Two of these blades make a 762 mm rotor that turns clockwise seen from above and gives 150 N at 4,300 rpm, advancing about 300 mm a turn. Each pivots 28 mm from the shaft on a metal eye, 19 mm across and 9 mm high, with a 3 mm thick tongue that reaches 36 mm from the pivot and has four 4 mm holes; washers 20 mm across lie on both faces. The blade's pull is about 2.4 kN. Folding back against the turning, it must stop at 72 degrees against a 19 mm boss round the shaft. 1,600 are needed a year, for use in rain and sun.

A twisted aerofoil in these numbers is a moulding, and glass-filled nylon gives stiffness at a low price. The eye goes into the mould. Nylon flows through the tongue's four holes and keys it, so the pull doesn't hang on adhesion.

The root is 28 mm across and 9 mm thick, level with the eye, and tapers into the neck without a step. Seen from above, the chord grows from 24 mm to 64 mm at 122 to 160 mm radius, then falls to 10 mm at the tip, while the thickness drops from 8.2 to 1.1 mm. That puts the material where the pull and bending are greatest. The twist is about 20 degrees at 122 mm radius and 12 at 250, for the asked advance. Both edges keep a 0.8 mm land, so that the mould fills. A heel on the root meets the shaft's boss at 72 degrees; it is cored out from below to avoid a thick lump.

The part in CadQuery (millimetres):

```python
"""Clockwise blade."""

import math
import cadquery as cq

ROTOR_D = 762
BLADE_PIVOT = 28                    # from the shaft
BLADE_ROOT_R, BLADE_ROOT_T, BLADE_ROOT_CHAMFER = 14, 9, 1.5
BLADE_NECK_X, BLADE_NECK_R = 24, 11.5               # the root runs out into the neck
BLADE_FADE_X, BLADE_FADE_T = (16, 36), 3            # between these places it thins to so much, and fades into the aerofoil without a step
EYE_D, EYE_TONGUE_T, EYE_KEY_D, EYE_CLOCK_X, EYE_CLOCK_D = 19, 3, 4, 7.2, 2
EYE_TONGUE = [(0, -EYE_D / 2), (25, -6, 8), (42, 6.5, 3.5), (0, EYE_D / 2)]         # a third number rounds that corner
EYE_KEYS = [(15.5, -3.5), (15.5, 4), (22, 0.5), (28.5, 3.3)]
HEEL_AT, HEEL_R = 21, 4.5           # the lag stop, which meets the clamp's boss
BLADE_BUSH_D = 10
BLADE_LAND = 0.8                    # height of the leading and trailing edges
BLADE_LAG = -72
BLADE_ROWS = [(40, 12, 0, 24, 0, 8.2), (52, 14, 0.5, 29, 1.5, 7.5), (72, 15, 2.5, 37, 8, 6.1), (96, 18, 4.5, 54, 18, 5),
              (122, 20, 5.5, 64, 23.5, 4.3), (160, 20, 5, 64, 20, 4.2), (205, 18, 4.5, 59, 15, 3.9), (250, 16, 4, 53, 11, 3.4),
              (295, 13, 3.5, 45, 7.5, 2.9), (335, 10, 3, 36, 5, 2.3), (364, 5, 2.5, 25, 3, 1.7), (ROTOR_D / 2, -4, 2, 10, 1, 1.1)]
AEROFOIL = [(0, 0, 0), (0.05, 0.5, 0.014), (0.15, 0.86, 0.038), (0.3, 1, 0.06), (0.5, 0.86, 0.065), (0.75, 0.48, 0.042), (1, 0, 0)]
CLAMP_BOSS_D = 19


def polar(radius, degrees):
    return radius * math.cos(math.radians(degrees)), radius * math.sin(math.radians(degrees))


def mean_line(nose_y, nose_z, chord, drop):
    return [(nose_y - at * chord, nose_z - at * drop + camber * (chord - BLADE_ROWS[0][3])) for at, _, camber in AEROFOIL]


def blade_section(radius, nose_y, nose_z, chord, drop, thick):
    """One aerofoil of the blade, with a small land at each edge."""
    halves = [(BLADE_LAND + share * (thick - BLADE_LAND)) / 2 for _, share, _ in AEROFOIL]
    upper, lower = [[(y, z + side * h) for (y, z), h in zip(mean_line(nose_y, nose_z, chord, drop), halves)] for side in (1, -1)]
    places = [at for at, _, _ in AEROFOIL]
    return (
        cq.Workplane("YZ", origin=(radius - BLADE_PIVOT, 0, 0))
        .spline(upper, parameters=places)
        .lineTo(*lower[-1])
        .spline(lower, parameters=places)
        .moveTo(*lower[0])
        .lineTo(*upper[0])
        .wire()
        .val()
    )


HEEL = 180 - BLADE_LAG + math.degrees(math.acos((BLADE_PIVOT ** 2 + HEEL_AT ** 2 - (CLAMP_BOSS_D / 2 + HEEL_R) ** 2) / (2 * BLADE_PIVOT * HEEL_AT)))


def heel_pocket():
    """Cores out the heel from below"""
    return (
        cq.Workplane(origin=(0, 0, -BLADE_ROOT_T / 2))
        .center(*polar(HEEL_AT - 2.5, HEEL))
        .slot2D(8, 2.8, HEEL)
        .extrude(BLADE_ROOT_T - 3, taper=2)
    )


def make_blade_eye():
    """Runs greased on the blade bush, and takes the blade's pull of 2.4 kN and its bending off the nylon. Turned over, it serves the other hand.
    At full thrust the tongue bears 177 MPa and the nylon 45; in hover with the full load, 107 and 25."""
    base = cq.Workplane(origin=(0, 0, -EYE_TONGUE_T / 2))
    tongue = base.polyline([corner[:2] for corner in EYE_TONGUE]).close().extrude(EYE_TONGUE_T)
    for x, y, *radius in EYE_TONGUE:
        if radius:
            tongue = tongue.edges(cq.selectors.NearestToPointSelector((x, y, 0))).fillet(radius[0])
    keys = (
        cq.Workplane(origin=(0, 0, -EYE_TONGUE_T))
        .pushPoints(EYE_KEYS)
        .circle(EYE_KEY_D / 2)
        .extrude(2 * EYE_TONGUE_T)
    )
    return (
        cq.Workplane()
        .cylinder(BLADE_ROOT_T, EYE_D / 2)
        .union(tongue.cut(keys))
        .faces(">Z")
        .workplane(origin=(0, 0, 0))
        .hole(BLADE_BUSH_D)
        .pushPoints([(EYE_CLOCK_X, 0)])                             # a pin of the mould clocks it
        .hole(EYE_CLOCK_D)
    )


def blade_root():
    """The eye, its taper to the neck, and the heel, which touches the clamp's boss at full lag."""
    flank = math.degrees(math.acos((BLADE_ROOT_R - BLADE_NECK_R) / BLADE_NECK_X))
    (eye_x, eye_y), (neck_x, neck_y) = polar(BLADE_ROOT_R, flank), polar(BLADE_NECK_R, flank)
    root = (
        cq.Workplane(origin=(0, 0, -BLADE_ROOT_T / 2))
        .moveTo(eye_x, -eye_y)
        .lineTo(BLADE_NECK_X + neck_x, -neck_y)
        .threePointArc((BLADE_NECK_X + BLADE_NECK_R, 0), (BLADE_NECK_X + neck_x, neck_y))
        .lineTo(eye_x, eye_y)
        .threePointArc((-BLADE_ROOT_R, 0), (eye_x, -eye_y))
        .close()
        .extrude(BLADE_ROOT_T)
    )
    heel = (
        cq.Workplane(origin=(0, 0, -BLADE_ROOT_T / 2))
        .center(*polar(HEEL_AT / 2, HEEL))
        .slot2D(HEEL_AT + 2 * HEEL_R, 2 * HEEL_R, HEEL)
        .extrude(BLADE_ROOT_T)
    )
    root = root.union(heel)
    crook = cq.Vector(*polar(BLADE_ROOT_R - 1, HEEL), 0)
    corners = sorted(root.edges("|Z").vals(), key=lambda e: (e.Center() - crook).Length)[:2]
    return root.newObject(corners).fillet(2)


def make_blade_ccw():
    """Folding blade, 30 x 12 inch: 15 kg of thrust a rotor at 4300 rpm."""
    blade = blade_root().faces("|Z").edges().chamfer(BLADE_ROOT_CHAMFER)
    (begin, end), face = BLADE_FADE_X, BLADE_ROOT_T / 2
    for side in (-1, 1):
        fade = (
            cq.Workplane("XZ", origin=(0, BLADE_ROOT_R, 0))
            .polyline([(begin, side * face), (end, side * BLADE_FADE_T / 2), (end, side * face)])
            .close()
            .extrude(2 * BLADE_ROOT_R)
        )
        blade = blade.cut(fade)
    return (
        blade
        .union(cq.Workplane(obj=cq.Solid.makeLoft([blade_section(*row) for row in BLADE_ROWS])))
        .cut(cq.Workplane().cylinder(BLADE_ROOT_T, EYE_D / 2))
        .cut(make_blade_eye())
        .cut(heel_pocket())
    )


def make_blade_cw():
    return make_blade_ccw().mirror("XZ")


result = make_blade_cw()
```
